A roller holds up the top run of a rubber track, and this pin carries the roller. It stands on a 15 mm steel plate that slides flat on the frame behind it, so nothing may protrude at the back. All distances are from the plate's outer face.

- The plate has a through hole of 24.3 mm for the pin.
- The roller's middle is 78 mm out.
- In the roller are two 6204 bearings (bore 20, width 14) with an 8 mm spacer between their inner rings. The outer rings turn with the roller.
- The roller must go on and off by hand on the robot, and be held by one M12 × 20 flange bolt.
- A jack screw pushes up against the pin 11 mm out.
- Load: 1.5 kN downward at the roller's middle.
- Water and grit. 240 a year.

The inner rings stand still under their load, so they need no press fit. I turn the journal to 19.985 mm, and the roller slides on by hand. The journal is 35.5 mm long, half a millimetre less than rings and spacer together, so that the end bolt clamps the rings against the shoulder and not against the pin. The M12 thread is 23 mm deep for the 20 mm bolt.

The shoulder stands 60 mm out, which puts the roller's middle at 78 mm. Up to there the body is 30 mm thick and gives the jack screw a solid surface.

The root is 24 mm across and only 5 mm long. It sees 1.5 kN × 78 mm = 117 N m, or 86 MPa. A plug weld fills the remaining 10 mm of the hole and is dressed flush, so the plate still slides. S355 bar turns and welds well.

CAD program (build123d, mm):

```python
"""Carrier stub."""

from build123d import *

PITCH = {3: 0.5, 4: 0.7, 5: 0.8, 6: 1, 8: 1.25, 10: 1.5, 12: 1.75, 16: 2}  # ISO 261 coarse
LEAD_IN = 0.5
END_THREAD = (12, 23)  # size and depth, in the ends of stubs and shafts
HULL_HALF = 202
FRAME_T = 12
FRAME_X = HULL_HALF + FRAME_T
TRACK_X = 307
PIN_D = 20
STUB_D = 30
STUB_ROOT_D = 24
STUB_ROOT_L = 5  # a plug weld fills the rest of the hole and is dressed flush
WHEEL_BEARING, WHEEL_SPACER_L = (20, 47, 14), 8  # 6204
JOURNAL_D = PIN_D - 0.015  # a wheel slides onto its greased journal, and the end bolt clamps its inner rings against the shoulder
JOURNAL_L = 2 * WHEEL_BEARING[2] + WHEEL_SPACER_L
TENSIONER_T = 15
BELOW = (Align.CENTER, Align.CENTER, Align.MAX)


def up(z):
    return Pos(0, 0, z)


def outline(points, plane=Plane.XY):
    """A closed polygon; a third number rounds that corner."""
    with BuildSketch(plane) as sketch:
        area = sum(a[0] * b[1] - b[0] * a[1] for a, b in zip(points, points[1:] + points[:1]))
        Polygon(*[p[:2] for p in points][::1 if area > 0 else -1], align=None)
        for p in points:
            if len(p) > 2:
                fillet(sketch.vertices().sort_by_distance((*p[:2], 0))[0], p[2])
    return sketch.sketch


def half(*points):
    """Half the section of a round piece, from (diameter, z) points; a third number chamfers that corner."""
    spots, line = [Vector(p[0] / 2, p[1]) for p in points], []
    for k, p in enumerate(points):
        beside = (spots[k - 1], spots[(k + 1) % len(spots)])
        line += [spots[k] + (q - spots[k]).normalized() * p[2] for q in beside] if len(p) > 2 else [spots[k]]
    return outline([(v.X, v.Y) for v in line], Plane.XZ)


def spots_on(face, points):
    return [face * Pos(x, y) for x, y in points]


def holes(face, points, diameter, depth):
    """Plain holes that go down from a face."""
    with Locations(*spots_on(face, points)):
        Cylinder(diameter / 2, depth, align=BELOW, mode=Mode.SUBTRACT)


def blind_holes(face, points, diameter, depth):
    holes(face, points, diameter, depth)
    with Locations(*spots_on(face * up(-depth), points)):
        Cone(0, diameter / 2, 0.3 * diameter, align=BELOW, mode=Mode.SUBTRACT)


def blind_threads(face, points, size, depth):
    """Tapped holes, drilled three pitches deeper than their thread."""
    holes(face, points, size, depth)
    blind_holes(face, points, size - PITCH[size], depth + 3 * PITCH[size])


shoulder = TRACK_X - JOURNAL_L / 2 - FRAME_X - TENSIONER_T
journal_l = JOURNAL_L - LEAD_IN
journal_d = JOURNAL_D
body_d = STUB_D
root_d = STUB_ROOT_D

end = shoulder + journal_l
with BuildPart() as pin:
    revolve(half((0, -STUB_ROOT_L), (root_d, -STUB_ROOT_L, 1), (root_d, 0), (body_d, 0), (body_d, shoulder, 1.5), (journal_d, shoulder), (journal_d, end, LEAD_IN), (0, end)))
    blind_threads(up(end), [(0, 0)], *END_THREAD)

result = pin.part
```
